Design a centrifuge's housing, with bowl and lid catch; 20,000 a year. In mm, heights are from the bench, x and y (rearward) from the rotor axis. It slips over a lip at height 7, of 75.5 radius with sides that close in at 17° to a flat back at y 86, and takes 2.9 screws from towers 42 high at (±52, -30) and (±42, 43). A fifth tower, 10 across and 42 high, stands at (0, -62.2). The lid's 73 radius edge lands at height 47; its front hook reaches in to radius 69.7, top 43.7, and must free under 15 N. Between |x| 13 and 30 sit two 3 mm hinge pins at y 82, height 51.5, with friction rings; lid fins beside them dip to 40.5. Resting 1.5 mL tubes hang to 55.6 at radius 41. A motor cover grips a 52 opening in a 2.2 floor at height 52. A plunger's outward nub, 2.6 wide, rises to 52.3 at (-31.4, -52.3). The rear takes a plug at x -17, height 21, and a 19.6 x 12.9 rocker.

Bowl, lid seat, hinge and catch all have to line up, so I put them in one injection moulding of ABS V0 with 2.2 mm walls. It encloses a motor and a board, hence the flame-retardant grade.

The catch is a tongue in the raised rim, 24 mm wide and 0.9 mm thick, freed by two 1.2 mm slots. It carries a 14 mm rib that bites 0.6 mm over the lid's hook, and a ledge for the finger. The rim's top is thinned to 1.2 mm above it and bends too, which spreads the strain. A sill stops the ledge when it is pressed down, and the base's fifth tower, just over 1 mm behind the tongue, stops that when it is pushed in, before the tongue is overbent.

The bowl's floor lies 3.6 mm under the resting tubes. Two hollow lugs hold the pins, with recesses for friction rings in their outer faces. Closed pockets beside them guide the lid without letting spills through.

The model, in FreeCAD:

```python
"""Housing."""

import FreeCAD as App
import Part
from FreeCAD import Vector
from math import cos, radians, sin, tan

WALL, DRAFT, GAP = 2.2, 1, 0.3
SIDES = (1, -1)
SKIRT_R = 78
SKIRT_Z = 7
DECK_Z = 47
TAPER = 7
RIM_R, RIM_Z, RIM_TAPER = 68.5, 57, 8
BOWL_R, BOWL_FLOOR_R, BOWL_Z, OPENING_R = 55, 48, 52, 26
TAIL_ANGLE, REAR_Y = 17, 88.5
CEILING_Z = RIM_Z - WALL
WINDOW_W, WINDOW_Z, NOTCH_W = 26.4, 38, 34
SILL_W, SILL_Z = 18, 39.2  # stops the ledge once the catch has moved 0.95 mm
TONGUE_W, TONGUE_T, LEDGE_Z, LEDGE_T, LEDGE_REACH = 24, 0.9, 42.2, 2, 83
ROOF_T, ROOT_R = 1.2, 4  # the rim's top bends with the tongue, which keeps the strain at the sill to 1%
TONGUE_END = LEDGE_Z - LEDGE_T
CATCH_W = 14
CATCH_Z = 44
CATCH_R = 70.3
HINGE_Y, HINGE_H, LUG_IN, LUG_OUT, FIN_R = 82, 4.5, 13, 30, 11
LUG_WALL, HINGE_DECK = 4.4, 4
PIN_D = 3
RING_BORE, RING_CORD, RING_X = 4, 2, 28.6  # friction rings, squeezed 19% between lug and lid
RING_SEAT = RING_BORE + 2 * RING_CORD - 0.1  # grips the ring until the lid is on
HINGE_Z = DECK_Z + HINGE_H
BOSS_D = 6
PILOT_D = 2.4
TOWER_Z = 42
TOWERS = [(s * x, y) for x, y in ((52, -30), (42, 43)) for s in SIDES]
PLUNGER_R, PLUNGER_ANGLE, NUB_L, NUB_W, STROKE = 61, -121, 10.9, 2.6, 5.3
BOARD_W = 44
BOARD_T = 1.6
BOARD_Y = 63
BOARD_Z = 13
JACK_X = -17
JACK_H = 6.5
JACK_HOLE = 11
ROCKER_X = 18
ROCKER_Z = 33
ROCKER_HOLE = (19.6, 12.9)
X, Y, Z = Vector(1, 0, 0), Vector(0, 1, 0), Vector(0, 0, 1)
JACK = Vector(JACK_X, BOARD_Y + BOARD_W / 2, BOARD_Z + BOARD_T + JACK_H)
ROCKER = Vector(ROCKER_X, REAR_Y - (ROCKER_Z - SKIRT_Z) * sin(radians(DRAFT)),
                SKIRT_Z + (ROCKER_Z - SKIRT_Z) * cos(radians(DRAFT)))
PLUNGER = (App.Placement(Vector(), App.Rotation(Z, PLUNGER_ANGLE))
           * App.Placement(Vector(PLUNGER_R, 0, 0), App.Rotation()))


def slope(angle):
    return tan(radians(angle))


def rim_r(z):
    """Radius of the raised rim's outside at height z."""
    return RIM_R - (z - DECK_Z) * slope(RIM_TAPER)


def profile(*corners, across=X, up=Z):
    """A face through corners (u, v), or (u, v, radius) where they are rounded."""
    points = [across * corner[0] + up * corner[1] for corner in corners]
    turns = []
    for i, corner in enumerate(corners):
        point = points[i]
        if len(corner) == 3:
            radius = corner[2]
            back = (points[i - 1] - point).normalize()
            ahead = (points[(i + 1) % len(points)] - point).normalize()
            half = back.getAngle(ahead) / 2
            reach = radius / tan(half)
            middle = point + (back + ahead).normalize() * (radius / sin(half) - radius)
            turns.append((point + back * reach, middle, point + ahead * reach))
        else:
            turns.append((point,))
    edges = []
    for i, turn in enumerate(turns):
        edges.append(Part.LineSegment(turns[i - 1][-1], turn[0]).toShape())
        if len(turn) == 3:
            edges.append(Part.Arc(*turn).toShape())
    return Part.Face(Part.Wire(edges))


def both_sides(*corners):
    """The corners of a right half, followed by their mirror images."""
    return [*corners, *[(-u, *rest) for u, *rest in reversed(corners)]]


def ring(*corners):
    """A full turn of this section about the z axis."""
    return profile(*corners).revolve(Vector(), Z, 360)


def frustum(z0, root, z1, tip):
    """A solid with flat sides between the outline root at z0 and the outline tip at z1."""
    wires = [Part.makePolygon([Vector(x, y, z) for x, y in [*outline, outline[0]]])
             for z, outline in ((z0, root), (z1, tip))]
    return Part.makeLoft(wires, True, True)


def block(x0, x1, y0, y1, z0, z1, radius=0):
    """A box with draft from z0 toward z1; its upper edges along x may be rounded."""
    x0, x1 = sorted((x0, x1))
    d = abs(z1 - z0) * slope(DRAFT)
    part = frustum(z0, [(x0, y0), (x1, y0), (x1, y1), (x0, y1)],
                   z1, [(x0 + d, y0 + d), (x1 - d, y0 + d), (x1 - d, y1 - d), (x0 + d, y1 - d)])
    if radius:
        part = part.makeFillet(radius, [e for e in part.Edges if e.CenterOfMass.z > z1 - 0.01
                                        and abs(e.CenterOfMass.y - (y0 + y1) / 2) > 0.1])
    return part


def drum(radius, rear, z0, z1, taper, corner, edge):
    """A drum with a flat-backed tail, narrowing from z0 toward z1, with rounded rear corners and upper edge."""
    def tail(r, back):
        x, y = r * cos(radians(TAIL_ANGLE)), r * sin(radians(TAIL_ANGLE))
        return [(0, 0), *both_sides((x, y), (x - (back - y) * slope(TAIL_ANGLE), back))]

    height = z1 - z0
    top_r, top_rear = radius - height * slope(taper), rear - height * slope(DRAFT)
    front = Part.makeCone(radius, top_r, height, Vector(0, 0, z0), Z, 180 + 2 * TAIL_ANGLE)
    front = front.rotated(Vector(), Z, 180 - TAIL_ANGLE)
    part = front.fuse(frustum(z0, tail(radius, rear), z1, tail(top_r, top_rear))).removeSplitter()
    part = part.makeFillet(corner, [e for e in part.Edges if e.CenterOfMass.y > rear / 2
                                    and z0 + 1 < e.CenterOfMass.z < z1 - 1])
    return part.makeFillet(edge, [e for e in part.Edges if e.CenterOfMass.z > z1 - 0.01])


def band(width, *corners):
    """The front part, so wide, of a ring with this section."""
    return ring(*corners).common(Part.makeBox(width, SKIRT_R, 2 * RIM_Z, Vector(-width / 2, -SKIRT_R, -RIM_Z)))


def fin_slot(side, wall=0):
    """The pocket in the deck for a fin of the lid, grown by a wall."""
    return block(side * (LUG_OUT - wall), side * (LUG_OUT + WALL + 2 * GAP + wall), HINGE_Y - FIN_R - 1.5 - wall,
                 HINGE_Y + 0.6 + wall, DECK_Z, HINGE_Z - FIN_R - 0.5 - wall)


def housing_room():
    """The inside of the housing, with the openings that lead up from it."""
    under, thick, roof = DECK_Z - WALL, DECK_Z - HINGE_DECK, RIM_Z - ROOF_T
    room = drum(SKIRT_R - WALL, REAR_Y - WALL, SKIRT_Z, under, TAPER, 2, 0.6)
    room = room.cut(profile(*both_sides((NOTCH_W / 2 + 2, under), (WINDOW_W / 2 + 1, TONGUE_END)))
                    .extrude(Vector(0, -SKIRT_R, 0)))
    room = room.cut(profile(*both_sides((LUG_OUT + 12, under), (LUG_OUT + 7, thick)))
                    .extrude(Vector(0, REAR_Y, 0)))  # bears the lid's stop
    for s in SIDES:  # walls close the fins' slots, and keep spills off the board
        room = room.cut(fin_slot(s, 1.4))
    room = room.fuse(ring((0, TONGUE_END), *[(rim_r(z) - WALL, z) for z in (TONGUE_END, CEILING_Z)],
                          (BOWL_R + 0.7, CEILING_Z, 1), (BOWL_FLOOR_R + 0.7, BOWL_Z - WALL, 6),
                          (OPENING_R, BOWL_Z - WALL), (OPENING_R, BOWL_Z), (0, BOWL_Z))).removeSplitter()
    room = room.fuse(band(WINDOW_W, (BOWL_R + 0.5, TONGUE_END), (rim_r(TONGUE_END) - TONGUE_T, TONGUE_END),
                          (rim_r(roof) - TONGUE_T, roof, ROOT_R),
                          (BOWL_R + 1, roof, 0.8))).removeSplitter()  # thins the latch tongue and its root
    for s in SIDES:  # hollows of the lugs
        room = room.fuse(block(s * (LUG_IN + LUG_WALL), s * (RING_X - LUG_WALL), HINGE_Y - 2.4, HINGE_Y + 2.4,
                               thick, HINGE_Z + 2.4, 2.1))
    # The funnel leads the plunger's nub into its slot as the housing goes on
    top = DECK_Z + STROKE + 1
    funnel = block(0, NUB_L + 0.5, -5, 5, 34, top)
    funnel = funnel.common(profile(*both_sides((4.5, 34), (NUB_W / 2 + 0.4, DECK_Z - 1), (NUB_W / 2 + GAP, top)),
                                   across=Y).extrude(Vector(2 * NUB_L, 0, 0)))
    return room.fuse(funnel.transformed(PLUNGER.toMatrix())).removeSplitter()


housing = drum(SKIRT_R, REAR_Y, SKIRT_Z, DECK_Z, TAPER, 4, 0.8)
dip = DECK_Z - (NOTCH_W - WINDOW_W) / 2  # the shoulder falls at 45 degrees to the latch's window
housing = housing.cut(profile(*both_sides((NOTCH_W / 2, DECK_Z), (WINDOW_W / 2, dip), (WINDOW_W / 2, WINDOW_Z),
                                          (SILL_W / 2 + 1, WINDOW_Z), (SILL_W / 2, SILL_Z)))
                      .extrude(Vector(0, -SKIRT_R, 0)))
housing = housing.fuse(ring((0, TONGUE_END), (rim_r(TONGUE_END), TONGUE_END), (rim_r(RIM_Z), RIM_Z, 2),
                            (BOWL_R, RIM_Z, 1.5), (BOWL_FLOOR_R, BOWL_Z, 4), (0, BOWL_Z))).removeSplitter()
for s in SIDES:  # hinge lugs, and slots for the lid's fins
    housing = housing.fuse(block(s * LUG_IN, s * LUG_OUT, HINGE_Y - 4.9, HINGE_Y + 4.9, DECK_Z, HINGE_Z + 4.8, 4.5))
    housing = housing.cut(fin_slot(s))
housing = housing.cut(housing_room()).removeSplitter()

# Two slots free the latch tongue, which carries the catch rib and the thumb ledge
for s in SIDES:
    slot = profile(*[(s * w / 2, z, 0.55) for w, z in ((TONGUE_W, WINDOW_Z), (WINDOW_W, WINDOW_Z),
                                                       (WINDOW_W, CEILING_Z), (TONGUE_W, CEILING_Z))])
    housing = housing.cut(slot.translated(Vector(0, 7 - RIM_R, 0)).extrude(Vector(0, -14, 0)))
housing = housing.fuse(band(CATCH_W, (RIM_R, CATCH_Z), (CATCH_R, CATCH_Z), (CATCH_R, CATCH_Z + 0.3),
                            (CATCH_R - 0.9, CATCH_Z + 1.9), (rim_r(CATCH_Z + 2.5) - 0.1, CATCH_Z + 2.5)))
ledge = ring((rim_r(LEDGE_Z) - 0.2, TONGUE_END + 0.1), (LEDGE_REACH + 2, TONGUE_END + 0.3),
             (LEDGE_REACH + 2, LEDGE_Z - 0.2), (rim_r(LEDGE_Z) - 0.2, LEDGE_Z))
ledge = ledge.common(profile(*both_sides((TONGUE_W / 2, -RIM_R + 2), (TONGUE_W / 2 - 1.5, -LEDGE_REACH, 4)), up=Y)
                     .extrude(Vector(0, 0, RIM_Z)))
housing = housing.fuse(ledge).removeSplitter()

# Screw bosses
for x, y in TOWERS:
    at = Vector(x, y, TOWER_Z)
    housing = housing.fuse(Part.makeCone(BOSS_D / 2 - 0.1, BOSS_D / 2 + 0.1, CEILING_Z - TOWER_Z, at))
    housing = housing.cut(Part.makeCone(PILOT_D / 2, PILOT_D / 2 - 0.12, CEILING_Z - TOWER_Z, at))

# Press seats of the hinge pins, recesses of the friction rings, socket and rocker openings
housing = housing.cut(Part.makeCylinder(PIN_D / 2, 2 * LUG_OUT, Vector(-LUG_OUT, HINGE_Y, HINGE_Z), X))
for s in SIDES:
    housing = housing.cut(Part.makeCylinder(RING_SEAT / 2, LUG_OUT - RING_X,
                                            Vector(s * RING_X, HINGE_Y, HINGE_Z), Vector(s, 0, 0)))
housing = housing.cut(Part.makeCylinder(JACK_HOLE / 2, 5, JACK, Y))
width, height = ROCKER_HOLE
depth = 2 * WALL + 1
housing = housing.cut(Part.makeBox(width, depth, height, ROCKER - Vector(width / 2, depth / 2, height / 2)))

result = housing.removeSplitter()
Part.show(result)
```
